Inside a gramophone motor, this gear sits on the turntable's steel spindle, at 78 rpm, and drives the speed governor twelve times as fast. Heights are from the motor's lower plate. The governor's steel pinion has 13 teeth of module 0.5, shifted outward by 0.4 module; it spans 2 to 8 mm, and its axis is 42.25 mm from the spindle's. The spindle offers a seat 6.97 mm across from 1 to 44 mm, with a shallow 3.1 mm dimple at 10 mm for a set screw. A ball bearing ends at 1 mm. The governor's disc turns above the gear: its underside is 12 mm up and its edge comes within 16 mm of the spindle's axis. The teeth carry up to about 3 N, lightly oiled, and must run quietly. The wheel must come off for service. 200 a year.

Twelve times 13 is 156 teeth, a pitch diameter of 78 mm. The pinion is shifted outward by 0.4 module, so the wheel is shifted inward by as much and the centres stay at 42.25 mm. The teeth are thinned by 0.05 mm for backlash.

At 3 N strength decides nothing. I choose brass C360, which runs well on a steel pinion and turns and hobs cleanly.

The rim is 3 mm thick and lies from 2.5 to 5.5 mm up, inside the pinion's length and clear of the disc. A hub 14 mm across makes the whole 12 mm long, so a wheel this wide stands true on its 7 mm bore. The hub passes beside the disc's edge with 9 mm between them.

An M3 set screw goes in 7.5 mm above the wheel's lower face, over the dimple. That is 4.5 mm above the rim, so a key reaches it across the teeth.

The part in FreeCAD (millimetres):

```python
"""Governor wheel; z = 0 is its lower face, 2.5 mm above the motor's lower plate."""

import FreeCAD as App
import Part
from FreeCAD import Vector
from math import acos, cos, degrees, pi, radians, sin, tan

GOVERNOR_WHEEL = (0.5, 156, -0.4, 0.05)  # module, teeth, shift, backlash
WHEEL_SEAT = 7
WHEEL_T = 3
WHEEL_HUB_D = 14
WHEEL_H = 12
WHEEL_SET_D = 3
WHEEL_SET_L = 5


def polar(radius, angle):
    return Vector(radius * cos(radians(angle)), radius * sin(radians(angle)), 0)


def teeth(module, count, shift, backlash):
    """Involute teeth of 20 degrees; one tooth lies on +x."""
    pitch, pressure = module * count / 2, radians(20)
    tip = pitch + module * (1 + shift)
    base, root = pitch * cos(pressure), tip - 2.25 * module
    thick = (pi / 2 + 2 * shift * tan(pressure) - backlash / module) / count

    def half(r):
        roll = acos(base / r)
        return degrees(thick + tan(pressure) - pressure - tan(roll) + roll)

    step = 360 / count
    edges = []
    for a in (k * step for k in range(count)):
        rise, fall = ([polar(r, a + side * half(r)) for r in (root, (root + tip) / 2, tip)] for side in (-1, 1))
        edges += [
            Part.Arc(*rise).toShape(),
            Part.LineSegment(rise[2], fall[2]).toShape(),
            Part.Arc(fall[2], fall[1], fall[0]).toShape(),
            Part.LineSegment(fall[0], polar(root, a + step - half(root))).toShape(),
        ]
    return Part.Face(Part.Wire(edges))


hub = Part.makeCylinder(WHEEL_HUB_D / 2, WHEEL_H)
seat = Part.makeCylinder(WHEEL_SEAT / 2, WHEEL_H)
set_bore = Part.makeCylinder(
    WHEEL_SET_D / 2,
    WHEEL_SET_L,
    Vector(WHEEL_HUB_D / 2, 0, (WHEEL_T + WHEEL_H) / 2),
    Vector(-1, 0, 0),
)

wheel = teeth(*GOVERNOR_WHEEL).extrude(Vector(0, 0, WHEEL_T))
result = wheel.fuse(hub).cut(seat).cut(set_bore).removeSplitter()
Part.show(result)
```
